Where the end windings of a servo motor cross, coils of different phases lie side by side with up to 330 V between them. Keep them apart.

Take the centre of one coil's curved end as datum. Its outer face has a radius of 48.8 mm and is 18 mm high along the motor's axis, with another 1.5 mm of straight coil beneath. The next coil passes close outside it over about 45 degrees at one end of the curve. The gap between the two is 1.1 mm at its widest and only 0.3 mm at the end of the curve. The part is slipped in along the axis after winding, then laced and varnished. Temperature is about 110 °C. Nine crossings at each end of the motor make 18 pieces, or 36,000 a year.

The enamel alone should not stand between two phases, and there is little room for more, so a strip of 0.25 mm polyester film goes in each crossing. Die cutting gives a clean blank, which is then curved to the coil.

Its inner radius is 48.8 mm, so it lies on the coil and leaves the remaining gap to the neighbour. It is 21.5 mm high: the 18 mm of the curve, the 1.5 mm of straight coil below it, and 2 mm that stand above the curve, where the end shields leave room. A strip of 19.5 mm would end flush with both coils. They widen just below the strip and keep it from sinking, but where both curves come out 1 mm too high, enamel alone would part the phases. With the added 2 mm, 1 mm of film still stands above such curves. The lacing cord folds this edge over where it crosses. It covers 49 degrees. That is 4 degrees more than the crossing, some 3 mm along the curve, for a strip that shifts while the cord is pulled tight. A plain band without tabs can be pushed in from the end. Lacing and varnish hold it afterwards.

The part in CadQuery (millimetres):

```python
"""Phase separator."""

from math import asin, degrees, radians, sin
import cadquery as cq

SEPARATOR_T = 0.25
SEPARATOR_RISE = 2  # stands above the bows, which may come out higher than 18
COILS = 9
COIL_SPAN = 60
BOW_H = 18
BOW_W = 6.6
BOW_R = 45.5
BOW_SHIFT = 11.3
BOW_SHIFT_ANGLE = -80
KNEE_STRAIGHT = 1.5


def bow_turn(angle):
    """The angle about a bow's own centre at which it crosses a ray from the axis."""
    return angle + degrees(asin(BOW_SHIFT * sin(radians(angle - BOW_SHIFT_ANGLE)) / BOW_R))


KNEE_ARC = degrees(BOW_H / BOW_R)
BOW_FROM, BOW_TO = bow_turn(-COIL_SPAN / 2) - KNEE_ARC / 2, bow_turn(COIL_SPAN / 2) + KNEE_ARC / 2
SEPARATOR_ARC, SEPARATOR_H = BOW_TO - BOW_FROM - 360 / COILS + 4, BOW_H + KNEE_STRAIGHT + SEPARATOR_RISE

inner = 2 * BOW_R + BOW_W
separator = (
    cq.Workplane("XZ")
    .moveTo(inner / 2, 0)
    .rect(SEPARATOR_T, SEPARATOR_H, centered=False)
    .revolve(SEPARATOR_ARC, (0, 0, 0), (0, 1, 0))
)

result = separator
```
